On top of each pneumatic actuator that turns a gas cylinder's valve, a loom of one air tube and two sensor cables, 9 mm thick together, comes down from the cabinet's roof, and this part must take its pull so that neither the air fitting nor the sensors feel it. From the actuator's axis, its flat top of 74 mm diameter has two M4 threads 7 mm deep at -3 and +7 mm on one line, and on the same line an air fitting of 10 mm diameter at -20 mm; the loom is to be held upright by a cable tie up to 4.8 mm wide, 77 mm above the top, against a face at +22 mm. The actuator is turned by 30° and lifted off by hand at every cylinder change, indoors in a silane cabinet, and 400 parts are needed a year.

The loom has to be caught well above the fitting, on something that moves with the actuator. A single angle does it: a foot on the two threads, and an upright 85 mm high whose outer face is at 22 mm.

It is 2 mm stainless 304, laser cut and bent once. It gets knocked whenever the actuator is handled, and bare stainless has no paint to chip. With 2 mm under the head, an M4 x 8 screw enters 6 of the 7 mm of thread.

The foot is 31 mm long and ends at -9 mm, 6 mm short of the air fitting. Two screws on one line also keep the mast from turning when the loom pulls sideways.

Near the top are two upright slots, 3 x 6 mm, with a 4 mm web between them. The tie goes through both and round the 9 mm loom, and cannot slide down. The slots' 6 mm height passes a 4.8 mm tie. The upper corners are rounded by 3 mm, for the cables and for hands.

The model, in CadQuery:

```python
"""Loom mast. Takes the pull of the actuator's loom off the air fitting and the sensors; the loom is tied upright to its outer face."""

import cadquery as cq

SHEET = 2
CLEAR = {3: 3.4, 4: 4.5, 5: 5.5, 6: 6.6, 8: 9, 12: 14}
TONGUE_W, TIE_SLOT, TIE_WEB = 18, (6, 3), 4
MAST_X = 22
MAST_H = 85
MAST_FOOT = 31
MAST_SCREWS = ((-3, 0), (7, 0))
MAST_TIE_Z = 77


mast = (
    cq.Workplane("XZ")
    .moveTo(MAST_X, MAST_H)
    .lineTo(MAST_X, 2 * SHEET)
    .tangentArcPoint((MAST_X - 2 * SHEET, 0), relative=False)
    .lineTo(MAST_X - MAST_FOOT, 0)
    .lineTo(MAST_X - MAST_FOOT, SHEET)
    .lineTo(MAST_X - 2 * SHEET, SHEET)
    .tangentArcPoint((MAST_X - SHEET, 2 * SHEET), relative=False)
    .lineTo(MAST_X - SHEET, MAST_H)
    .close()
    .extrude(TONGUE_W / 2, both=True)
    .edges(">Z and |X")
    .fillet(3)
)

tie_slots = (
    cq.Workplane("YZ", origin=(0, 0, MAST_TIE_Z))
    .rarray(TIE_WEB + TIE_SLOT[1], 1, 2, 1)
    .rect(TIE_SLOT[1], TIE_SLOT[0])
    .extrude(MAST_X)
    .edges("|X")
    .fillet(1)
)

screw_holes = cq.Workplane("XY").pushPoints(MAST_SCREWS).circle(CLEAR[4] / 2).extrude(SHEET)

result = mast.cut(tie_slots).cut(screw_holes)
```
